- Sets how fast trapped air escapes from an air cylinder's end cushion. A fitter turns it with a screwdriver while the machine runs.
- It stands upright in the aluminium cap. Depths from the cap's top: M6 × 0.5 thread to 7.2 mm; from 8 mm a cone that narrows from 5.4 to 4.5 mm; 4.5 mm bore to 16.5; below that a 2 mm hole, whose sharp edge is the seat.
- Air comes up through the 2 mm hole and leaves by a 3 mm side hole, centred 14.5 mm deep.
- O-ring 2.8 × 1 seals it in the 4.5 mm bore. It must get past the thread unhurt.
- A cover on the cap, with a hole of about 3.5 mm over the needle, is its outer stop.
- Pressure peaks above the 8 bar supply; 3,000 a year.

A fine adjustment needs a slow cone. It grows from 1.3 to 2.7 mm over 4 mm, so one turn of 0.5 mm opens the 2 mm seat by only 0.175 mm in diameter, about 0.5 mm² of gap.

I turn it from C360 brass, which cuts cleanly and runs well in an aluminium thread.

Behind the cone the stem stays at 2.7 mm up to 5.6 mm from the tip. Even when shut, the collar is then just above the side hole and doesn't cover it. The collar is 4.4 mm, a close fit in the bore. Its groove is 2.9 mm across, which leaves 0.8 mm for the 1 mm O-ring: 20% squeeze. On the needle the ring measures about 4.9 mm, so it passes the thread's 5.5 mm core without touching, and the cone below eases it into the bore.

The overall length is 17 mm. Shut, the top is 1.5 mm below the cap's face, so the needle has three turns before it meets the cover. A 1 × 1 mm slot takes the screwdriver.

CAD program (OpenSCAD, mm):

```openscad
// Cushion needle.

$fn = 96;
eps = 0.01;

M6 = 6;
NEEDLE_TIP = 1.3;
NEEDLE_STEM = 2.7;
NEEDLE_CONE = 4;
NEEDLE_LAND = 4.4;
// from the tip; groove for O-ring 2.8 x 1
NEEDLE_COLLAR = 5.6;
NEEDLE_GLAND = [2.9, 6.4, 7.8];  // diameter, low side, high side
NEEDLE_THREAD = 12;
NEEDLE_L = 17;
NEEDLE_SLOT = [1, 1];  // width, depth

module needle() {
    gland = NEEDLE_GLAND[0];
    lo = NEEDLE_GLAND[1];
    hi = NEEDLE_GLAND[2];
    land = NEEDLE_LAND / 2;
    r = M6 / 2;

    difference() {
        rotate_extrude()
            polygon([
                [0, 0],
                [NEEDLE_TIP / 2, 0],
                [NEEDLE_STEM / 2, NEEDLE_CONE],
                [NEEDLE_STEM / 2, NEEDLE_COLLAR],
                [land, NEEDLE_COLLAR],
                [land, lo],
                [gland / 2, lo],
                [gland / 2, hi],
                [land, hi],
                [land, NEEDLE_THREAD],
                [r, NEEDLE_THREAD + r - land],
                [r, NEEDLE_L],
                [0, NEEDLE_L]
            ]);
        translate([-M6, -NEEDLE_SLOT[0] / 2, NEEDLE_L - NEEDLE_SLOT[1]])
            cube([2 * M6, NEEDLE_SLOT[0], NEEDLE_SLOT[1] + eps]);
    }
}

needle();
```
